On one end of an actuator's aluminium slider, this piece keeps two oiled felt pads in their recess, 24.2 mm across and 25 mm at its chamfered mouth, round a turning 12 mm screw, and it is also the face that strikes the end stop. The stop is a urethane ring, 17.5 mm inside and 23.4 mm outside, that pushes with 2.1 kN in a crash. Measured from the screw's axis, two M3 threads lie at ±16 mm sideways; below, plastic caps stand on the same end face, no nearer than 13.3 mm to the axis and no higher than 4.5 mm under it. 1,500 a year are needed.

The stop presses over the soft felt, so the plate must carry the blow out to the recess's rim. The push acts at about 10.2 mm radius and the rim at about 12.7 mm. In 3 mm sheet that bends the ring to roughly 130 MPa. At 2 mm it would be about 290 MPa, above the 205 MPa yield of 304.

The disc is 26 mm across, enough to reach past the recess yet 0.3 mm clear of the caps. There is no room for a larger disc, so the screws sit in two ears 8 mm high, which pass 0.5 mm above the caps. The bore of 13 mm clears the screw by 0.5 mm all round.

It is a flat laser-cut blank. Stainless steel suits the oily, dusty place without a coating.

CAD program (CadQuery, mm):

```python
"""Pad plate."""

import cadquery as cq

CLEARANCE = {2: 2.2, 2.5: 2.9, 3: 3.4, 4: 4.3}
PAD_PLATE_T = 3
SCREW_D = 12
NUT_FLANGE_D = 26
NUT_EAR_X = 16
NUT_EAR_W = 8


def pairs(*points):
    """Each point and its mirror image in x."""
    return [(side * x, v) for x, v in points for side in (1, -1)]


def flange(bore, thickness):
    """The two-eared plate, with its bore and screw holes."""
    ears = cq.Workplane("XY").slot2D(2 * NUT_EAR_X + NUT_EAR_W, NUT_EAR_W).extrude(thickness)
    return (
        cq.Workplane("XY")
        .circle(NUT_FLANGE_D / 2)
        .extrude(thickness)
        .union(ears)
        .edges("|Z")
        .filter(lambda e: abs(e.Center().x) < NUT_FLANGE_D / 2 and abs(e.Center().y) > 1)
        .fillet(1)
        .faces(">Z")
        .workplane(origin=(0, 0, thickness))
        .hole(bore)
        .pushPoints(pairs((NUT_EAR_X, 0)))
        .hole(CLEARANCE[3])
    )


plate = flange(SCREW_D + 1, PAD_PLATE_T)

result = plate
```
